Each of the robot's two sliding doors is driven on both sides by an acetal pinion: module 1.5, 20 teeth, 20 degrees, 7 mm face, its axis 15.15 mm from your pitch line. Design the toothed part that goes on the door, one piece for all four places, so 8,000 a year.

It mounts on the inner face of a flat 2 mm aluminium wing. The door travels 283 mm, half of it to each side of the part's middle. A ball carriage leaves 15.3 mm behind the pitch line, and sensor faces stand 9 mm off the wing.

The drive pushes with up to 87 N. One of the four also serves as the lock's stop: an 8 mm bolt, centred 6.9 mm behind the pitch line, stands across its upper end and may be forced with 1,000 N.

The lock sets the strength here, since the drive's 87 N is small for teeth of this size. Aluminium 6061 bar, sawn and milled, gives a solid end for the bolt to stand on.

The rack is 306 mm long. That is the 283 of travel plus 11.5 at each end, so the pinion never meshes on a cut-off tooth. At 8 mm wide it covers the pinion's 7 mm face and stays 1 mm off the sensors. The back lies 13.5 mm behind the pitch line, which leaves 1.8 to the carriage and puts the whole width of the bolt over solid metal.

Three M3 threads run through it, 135 mm apart and 7.5 behind the pitch line, clear of the tooth roots. Screws come through the wing from outside. If the bolt is forced, each carries 333 N on about 5 mm², or 66 MPa in shear.

CAD program (CadQuery, mm):

```python
"""Rack."""

import math
import cadquery as cq

MODULE = 1.5
TOOTH_PITCH = MODULE * math.pi
RACK_L, RACK_W, RACK_BACK, RACK_SCREW_BACK, RACK_SCREWS, RACK_GAPS = 306, 8, 13.5, 7.5, (-135, 0, 135), 65


def make_rack():
    """Pitch line on the z axis, teeth toward -y."""
    flank = math.tan(math.radians(20))
    tip, root = TOOTH_PITCH / 4 + MODULE * flank, TOOTH_PITCH / 4 - 1.25 * MODULE * flank
    gap = [(-MODULE, -tip), (1.25 * MODULE, -root), (1.25 * MODULE, root), (-MODULE, tip)]
    teeth = [(y, z + (k - RACK_GAPS // 2) * TOOTH_PITCH) for k in range(RACK_GAPS) for y, z in gap]
    ends = [(-MODULE, RACK_L / 2), (RACK_BACK, RACK_L / 2), (RACK_BACK, -RACK_L / 2), (-MODULE, -RACK_L / 2)]
    return (
        cq.Workplane("YZ", origin=(-RACK_W / 2, 0, 0))
        .polyline(teeth + ends)
        .close()
        .pushPoints([(RACK_SCREW_BACK, z) for z in RACK_SCREWS])
        .circle(3 / 2)
        .extrude(RACK_W)
    )


result = make_rack()
```
